Front half of a child's handset, styled as a mask; 100,000 a year. Datum: seam plane at the foot, y up, z toward the face.

The rear half's outline runs straight between x ±17 at y 0, ±20.5 at 3.5, ±21.7 at 51.5, ±21.1 at 52.7, ±21.3 at 62.5, ±25.5 at 65.5 and ±29.5 at 94.5, then a 31 mm radius about y 85. On each side it brings half of a 13 mm round boss to the seam at y 85, out to x ±31.5, and V-grooves 0.45 mm deep at y 9, 23 and 37; you carry them on. Its lip is 0.9 mm thick and 1.2 mm high. Its screws (2.3 mm, tapping) arrive at (±14, 104) and (0, 5.5), z −0.5.

Two buttons at (±8, 90.3): caps 10.5 mm, square flanges 13.4 mm bearing at z 8.6, tops at z 16.5. A circuit board, front face z 2.4, hangs from you by screws at (±19.5, 90.3). A 5 mm lamp points up, its 5.8 mm flange at y 117.6, shared with the rear half. The battery housing reaches z 5.7 below y 71, with solder tags to z 8.4 at (±7.5, 68.7).

Thumbs press with 3 N.

Relief, button guides and screw posts all face along z, so one injection moulding in ABS, parted at the seam, forms them together. Side walls are 2 mm. The grip's basic wall is 1.4 mm, which puts its inside at z 8.2, clear of the battery housing.

Each button slides in a collar that runs back to z 8.6, where the flange stops it from behind. The bore is about 10.9 mm, nearly 0.4 mm over the cap, so it does not bind when pressed off centre. A rib between the two flanges stops the buttons turning.

The board's posts end at z 2.4, so buttons and board are located by the same part. A groove in the top collar takes half the lamp's flange.

The mask has a domed brow, a raised crest and a visor sunk 1 mm. The visor's floor is therefore only 1.1 mm thick, and its dimples are kept to 0.2 mm.

CAD program (build123d, mm):

```python
"""Handset front."""

import functools
import math
from build123d import *

WALL = 1.4
DRAFT = 0.6  # degrees, on ribs, bosses and pockets
PILOT_D = 1.8
BOSS_D = 4.6
LEAD_IN = 0.3
BOARD_T = 1.2
HEAD_Y, HEAD_R, TEMPLE_Y, NECK_Y = 85, 31, 94.5, 62.5
HANDSET_SIDE = [(17, 0), (20.5, 3.5), (21.7, 51.5), (21.1, 52.7), (21.3, NECK_Y), (25.5, 65.5)]
SIDE_WALL, FACE_WALL, SIDE_DRAFT = 2, 2.1, 1.5
LIP_T, LIP_H, LIP_PLAY = 0.9, 1.2, 0.15
BROW_Z, BROW_R, BROW_KNEE, BROW_EDGE_R, GRIP_Z = 12.4, 115, 23, 17, 9.6
COLLAR_Y, COLLAR_HALF, COLLAR_Z = 119.6, (6, 7.5), (4, 5)
CREST = [(0, 94.5), (10.2, 101), (7.4, 119)]
CREST_H, CREST_TILT, RELIEF_DRAFT = 1.3, 15, 30
CROWN = [(117, 4.6), (114, 8.9)]  # y, z: the facet from the collar to the crest
VISOR, VISOR_DEPTH = [(0, 84.5), (8.5, 79), (25.5, 89), (20.5, 98), (0, 98)], 1
GRAIN_PITCH, GRAIN_R, GRAIN_DEPTH = 2, 0.8, 0.2
MUZZLE, MUZZLE_DEPTH = [(0, 58), (11.5, 58), (22.2, 88.5), (0, 88.5)], 0.5
CHIN = [(0, 60), (6.5, 60), (8.5, 63), (5.6, 74), (0, 77.2)]
CHIN_CORE = [(0, 61.5), (5.6, 61.5), (6.9, 63.3), (4.3, 73), (0, 75.5)]
PANEL, PANEL_H = [(0, 1.5), (19, 1.5), (20.3, 55.5), (14, 55.5), (10.2, 46.5), (0, 46.5)], 0.4
PANEL_FIELD = [(0, 2.6), (13.2, 2.6), (13.7, 46), (19.2, 51.5), (19.2, 54.2), (14.9, 54.2), (11.1, 45.2), (0, 45.2)]
RAIL, RAIL_H, RAIL_FALL = [(14.2, -2), (25, -2), (25, 55.5), (14.7, 45.4)], 1.5, 1.7
GROOVE_Y, GROOVE_PITCH, GROOVE_SLANT, GROOVE_W, GROOVE_DEPTH, GROOVE_FROM = 9, 14, 26, 0.9, 0.45, 16
TEMPLE_BOSS_Y, TEMPLE_BOSS_D, TEMPLE_BOSS_X = 85, 13, (27, 30.4, 31.5)
BUTTON_X = 8
BUTTON_Y = 90.3
BUTTON_D = 10.6
BUTTON_RING_D = 13.4
BUTTON_RING_Z = 12.3
BUTTON_PLAY = 0.4
BUTTON_SEAT = 8.6
BUTTON_FLANGE = 13.4
BUTTON_WALL = 1.2
TACT_H = 5
LAMP_D = 5
LAMP_FLANGE_D = 5.8
LAMP_FLANGE_T = 1
LAMP_Y = COLLAR_Y - 1 - LAMP_FLANGE_T
HANDSET_SCREWS, HANDSET_SCREW_Z = [(14, 104), (-14, 104), (0, 5.5)], -0.5
TRANSMITTER_SCREW_X = 19.5
cos, sin, tan = (lambda a, f=f: f(math.radians(a)) for f in (math.cos, math.sin, math.tan))
TACT_TOP = BUTTON_SEAT - BUTTON_WALL
TRANSMITTER_Z = TACT_TOP - TACT_H - BOARD_T
ADD, CUT = Mode.ADD, Mode.SUBTRACT


def drafted(face, height, angle):
    """Extrudes a level face along z; its walls lean in by the angle."""
    solid = Solid.extrude(face, (0, 0, height))
    walls = solid.faces().filter_by(Plane.XY, reverse=True)
    return solid.draft(walls, Plane(face.center(), z_dir=(0, 0, height)), angle) if angle else solid


def drafted_block(x0, x1, y0, y1, root, tip, r=0, draft=DRAFT):
    """A block that has its sizes at the tip and grows toward its root."""
    plane = Plane(((x0 + x1) / 2, (y0 + y1) / 2, tip), (1, 0, 0), (0, 0, 1))
    face = Face(Wire.make_rect(abs(x1 - x0), abs(y1 - y0), plane))
    return drafted(face.fillet_2d(r, face.vertices()) if r else face, root - tip, -draft)


def drafted_post(x, y, d, root, tip, draft=DRAFT):
    """A round post that has its diameter at the tip and grows toward its root."""
    plane, height = Plane((x, y, root), z_dir=(0, 0, tip - root)), abs(tip - root)
    return Solid.make_cone(d / 2 + height * tan(draft), d / 2, height, plane) if draft else Solid.make_cylinder(d / 2, height, plane)


def block(*sizes, mode=ADD, **more):
    add(drafted_block(*sizes, **more), mode=mode)


def post(*sizes, mode=ADD, **more):
    add(drafted_post(*sizes, **more), mode=mode)


def bore(x, y, d, mouth, floor, draft=0):
    """A cored hole with a lead-in at its mouth; with draft it has its diameter at the floor."""
    post(x, y, d, mouth, floor, draft=draft, mode=CUT)
    post(x, y, d, mouth, mouth + math.copysign(LEAD_IN, floor - mouth), draft=35, mode=CUT)


def pilot(x, y, mouth, depth, d=PILOT_D):
    """The tapered hole for a tapping screw, of full size half way down."""
    bore(x, y, d - abs(depth) * tan(DRAFT), mouth, mouth + depth, DRAFT)


def turned(points):
    """Revolves an outline of (radius, z) about z; a third number rounds that corner."""
    with BuildSketch(Plane.XZ, mode=Mode.PRIVATE) as section:
        with BuildLine():
            Polyline(*[corner[:2] for corner in points], close=True)
        make_face()
        for r, z, radius in (corner for corner in points if len(corner) == 3):
            fillet(section.vertices().sort_by_distance((r, z, 0))[0], radius)
    return Solid.revolve(section.sketch.face(), 360, Axis.Z)


def both_sides(half):
    """A whole outline from its right half."""
    return [*half, *((-x, y) for x, y in reversed(half) if x)]


def prism(points, z0, z1):
    return Solid.extrude(Face(Wire.make_polygon([(x, y, z0) for x, y in points])), (0, 0, z1 - z0))


def relief(points, z, height, angle=RELIEF_DRAFT):
    """A raised or sunk field with bevelled edges."""
    return drafted(Face(Wire.make_polygon([(x, y, z) for x, y in points])), height, angle)


def slab(z0, z1):
    return drafted_block(-60, 130, -60, 130, z0, z1, draft=0)


BUTTON_PLACES = [(-BUTTON_X, BUTTON_Y), (BUTTON_X, BUTTON_Y)]
TRANSMITTER_SCREWS = [(-TRANSMITTER_SCREW_X, BUTTON_Y), (TRANSMITTER_SCREW_X, BUTTON_Y)]


def handset_outline(inset=0, z=0):
    temple = math.sqrt(HEAD_R**2 - (TEMPLE_Y - HEAD_Y) ** 2)
    side = [*HANDSET_SIDE, (temple, TEMPLE_Y)]
    with BuildSketch(mode=Mode.PRIVATE) as outline:
        with BuildLine():
            Polyline(*[(-x, y) for x, y in reversed(side)], *side)
            ThreePointArc((temple, TEMPLE_Y), (0, HEAD_Y + HEAD_R), (-temple, TEMPLE_Y))
        make_face()
        if inset:
            offset(amount=-inset, kind=Kind.INTERSECTION)
    return outline.sketch.face().moved(Pos(0, 0, z))


def brow_z(r):
    """The face's height at r from the head's centre: a flat dome, then a tighter curve to the rim."""
    if r <= BROW_KNEE:
        return BROW_Z - BROW_R + math.sqrt(BROW_R**2 - r**2)
    share = BROW_EDGE_R / BROW_R
    return brow_z(BROW_KNEE) - share * math.sqrt(BROW_R**2 - BROW_KNEE**2) + math.sqrt(BROW_EDGE_R**2 - (r - BROW_KNEE * (1 - share)) ** 2)


def face_z(x, y):
    return brow_z(math.hypot(x, max(y - HEAD_Y, 0))) if y > NECK_Y else GRIP_Z


@functools.cache
def brow(lift):
    """The head's vaulted face: round above the head's centre, straight below it."""
    edge = HEAD_R + 3.5
    with BuildPart(mode=Mode.PRIVATE) as vault:
        with BuildSketch(Plane.XZ.offset(-HEAD_Y)) as half:
            with BuildLine():
                Polyline((edge, brow_z(edge) + lift), (edge, -3), (0, -3), (0, BROW_Z + lift))
                for r0, r1 in ((0, BROW_KNEE), (BROW_KNEE, edge)):
                    ThreePointArc(*[(r, brow_z(r) + lift) for r in (r0, (r0 + r1) / 2, r1)])
            make_face()
        revolve(axis=Axis((0, HEAD_Y, 0), (0, 0, 1)), revolution_arc=180)
        extrude(half.sketch, HEAD_Y - NECK_Y - max(-lift, 0) * (lift < -VISOR_DEPTH), dir=(0, -1, 0))
        mirror(about=Plane.YZ)
    return vault.part


def across(profile, half):
    """An outline of (y, z), drawn out to both sides."""
    return Solid.extrude(Face(Wire.make_polygon([(-half, y, z) for y, z in profile])), (2 * half, 0, 0))


def muzzle_ramp(lift, half=30):
    """All above the slope that runs from the visor down to the grip."""
    top = MUZZLE[2][1]
    return across([(NECK_Y - 3, GRIP_Z + lift), (NECK_Y, GRIP_Z + lift), (top, BROW_Z - 0.2 + lift), (top, 20), (NECK_Y - 3, 20)], half)


def rail_z(x):
    return GRIP_Z + RAIL_H - RAIL_FALL * max(x - 17, 0) / 4.5


def side_x(y):
    (x0, y0), (x1, y1) = HANDSET_SIDE[1:3]
    return x0 + (x1 - x0) * (y - y0) / (y1 - y0)


def side_grooves(way):
    """V-grooves down the grip's flanks, leaning with the draft."""
    return [Solid.extrude(Face(Wire.make_polygon([(side * (side_x(y) + dx), y + dy, 0) for dx, dy in ((-GROOVE_DEPTH, 0), (GROOVE_DEPTH, -GROOVE_W), (GROOVE_DEPTH, GROOVE_W))])),
                          (-side * 12 * tan(SIDE_DRAFT), 0, way * 12))
            for side in (-1, 1) for y in (GROOVE_Y + k * GROOVE_PITCH for k in range(3))]


def collar(way):
    """One half of the lamp's collar; the front one runs on into the crest."""
    base = HEAD_Y + HEAD_R - 2
    outline = Face(Wire.make_polygon(both_sides([(COLLAR_HALF[1], base), (COLLAR_HALF[0], COLLAR_Y)])))
    shoulder = CROWN if way > 0 else [(base, -COLLAR_Z[1])]
    return drafted(outline, way * 10, 3) & across([(base, 0), (COLLAR_Y, 0), (COLLAR_Y, way * COLLAR_Z[0]), *shoulder], 10)


def lamp_seat():
    """The lamp's flange lies in a groove between the collar's top and the head's wall."""
    base, flange, body = HEAD_Y + HEAD_R - SIDE_WALL - 1, LAMP_FLANGE_D / 2 + 0.15, LAMP_D / 2 + 0.05
    return turned([(0, base), (2.1, base), (2.1, LAMP_Y - 0.1), (flange, LAMP_Y - 0.1), (flange, LAMP_Y + LAMP_FLANGE_T + 0.05), (body, LAMP_Y + LAMP_FLANGE_T + 0.05),
                   (body, COLLAR_Y + 1), (0, COLLAR_Y + 1)]).rotate(Axis.X, -90)


def on_temples(profile):
    """An outline turned about the line through the head's two sides."""
    return [turned(profile).rotate(Axis.Z, 90).rotate(Axis.Y, side * 90).moved(Pos(0, TEMPLE_BOSS_Y)) for side in (-1, 1)]


def temple_bosses(way):
    """Halves of the round bosses on the head's sides, cored from within."""
    (root, shoulder, tip), r = TEMPLE_BOSS_X, TEMPLE_BOSS_D / 2
    bosses = on_temples([(0, root), (r, root), (r - 0.2, shoulder - 0.6), (r - 1, shoulder), (2.5, shoulder + 0.6), (1.5, tip), (0, tip)])
    add([boss & slab(0, way * 10) for boss in bosses])
    add(on_temples([(0, root - 2), (r - 2.3, root - 2), (r - 2.3, shoulder - 1.6), (0, shoulder - 1.6)]), mode=CUT)


def grain_places():
    """The dimples of the visor, in staggered rows beside each button."""
    field = Face(Wire.make_polygon([(x, y, 0) for x, y in both_sides(VISOR)]).offset_2d(-2 * GRAIN_R, kind=Kind.INTERSECTION))
    grid = [(GRAIN_PITCH * (i + j % 2 / 2), BUTTON_Y + j * GRAIN_PITCH * 0.7) for i in range(6, 13) for j in range(-6, 6)]
    right = [p for p in grid if field.is_inside(p) and math.dist(p, (BUTTON_X, BUTTON_Y)) > BUTTON_RING_D / 2 + GRAIN_R + 0.3]
    return right + [(-x, y) for x, y in right]


high = BROW_Z + 4
with BuildPart() as face:  # the relief, before the outline trims it
    add(brow(0))
    add(relief(both_sides(VISOR), BROW_Z - 1, -5, 20) - brow(-VISOR_DEPTH), mode=CUT)
    add(prism(both_sides(VISOR), BROW_Z - 1, high) - brow(-VISOR_DEPTH), mode=CUT)
    muzzle = relief(both_sides(MUZZLE), high, GRIP_Z - high - 1, 15)
    add(muzzle - brow(-MUZZLE_DEPTH), mode=CUT)
    add(muzzle & muzzle_ramp(0), mode=CUT)
    block(-30, 30, -1, NECK_Y, -3, GRIP_Z, draft=0)
    add(relief(both_sides(CHIN), GRIP_Z, BROW_Z + 0.2 - GRIP_Z, 15))
    add(relief(both_sides(PANEL), GRIP_Z, PANEL_H))
    add(relief(both_sides(PANEL_FIELD), GRIP_Z + PANEL_H, PANEL_H))
    tip_y = CREST[0][1]
    crest = relief(both_sides([(x, (y - tip_y) / cos(CREST_TILT)) for x, y in CREST]), 0, 4.2).rotate(Axis.X, -CREST_TILT)
    add((crest.moved(Pos(0, tip_y, BROW_Z - 1.5)) & brow(CREST_H)) - across([*CROWN, *((y, high) for y, _ in reversed(CROWN))], 12))
    for side in (-1, 1):
        add(relief([(side * x, y) for x, y in RAIL], GRIP_Z, RAIL_H))
        bevel = [(side * x, RAIL[0][1] - 1, z) for x, z in ((17, rail_z(17)), (31, rail_z(31)), (31, high), (17, high))]
        add(Solid.extrude(Face(Wire.make_polygon(bevel)), (0, NECK_Y - RAIL[0][1] + 1, 0)), mode=CUT)
        for y in (GROOVE_Y + k * GROOVE_PITCH for k in range(3)):
            ends = [(x, y + (x - side_x(y)) * tan(GROOVE_SLANT), rail_z(x) if x > 17 else rail_z(17) + 0.3) for x in (GROOVE_FROM, 23)]
            add(Solid.make_loft([Wire.make_polygon([(side * x, y + dy, z + dz) for dy, dz in ((0, -1.3 * GROOVE_DEPTH), (-GROOVE_W, 0.6), (GROOVE_W, 0.6))]) for x, y, z in ends], ruled=True), mode=CUT)
    for x, y in BUTTON_PLACES:
        post(x, y, BUTTON_RING_D - 0.8, BUTTON_RING_Z - 2.2, BUTTON_RING_Z, draft=12)
with BuildPart() as room:
    add(brow(-FACE_WALL))
    add(drafted_block(-20, 20, NECK_Y, MUZZLE[2][1], 0, high, draft=0) & muzzle_ramp(-WALL), mode=CUT)
    block(-30, 30, -1, NECK_Y + FACE_WALL, -3, GRIP_Z - WALL, draft=0)
    add(relief(both_sides(CHIN_CORE), GRIP_Z - WALL - 0.5, BROW_Z - GRIP_Z, 15))
    add(drafted(handset_outline(SIDE_WALL), high, SIDE_DRAFT), mode=Mode.INTERSECT)
with BuildPart() as shell:
    add(drafted(handset_outline(), high, SIDE_DRAFT))
    add(face.part, mode=Mode.INTERSECT)
    add(collar(1))
    add(side_grooves(1), mode=CUT)
    temple_bosses(1)
    add(room.part, mode=CUT)
    extrude(handset_outline(SIDE_WALL - LIP_T - LIP_PLAY), LIP_H + 0.2, mode=CUT)
    add(lamp_seat(), mode=CUT)
    for x, y in BUTTON_PLACES:
        post(x, y, BUTTON_RING_D - 0.2, BROW_Z - FACE_WALL + 0.2, BUTTON_SEAT)
        bore(x, y, BUTTON_D + BUTTON_PLAY - 0.2, BUTTON_SEAT, high, DRAFT)
    key = BUTTON_X - BUTTON_FLANGE / 2 - 0.25  # a rib between the flanges stops the buttons turning
    block(-key, key, BUTTON_Y - 5, BUTTON_Y + 5, BROW_Z - 1.5, TACT_TOP - 1)
    for x, y, tip in [(*p, HANDSET_SCREW_Z) for p in HANDSET_SCREWS] + [(*p, TRANSMITTER_Z + BOARD_T) for p in TRANSMITTER_SCREWS]:
        add(drafted_post(x, y, BOSS_D, BROW_Z, tip) & (brow(-VISOR_DEPTH - 0.5) if y > NECK_Y else slab(-3, GRIP_Z - 0.5)))
        pilot(x, y, tip, face_z(x, y) - FACE_WALL - 0.3 - tip)
    with Locations(*[(x, y, face_z(x, y) - VISOR_DEPTH + GRAIN_R - GRAIN_DEPTH) for x, y in grain_places()]):
        Sphere(GRAIN_R, mode=CUT)

result = shell.part
```
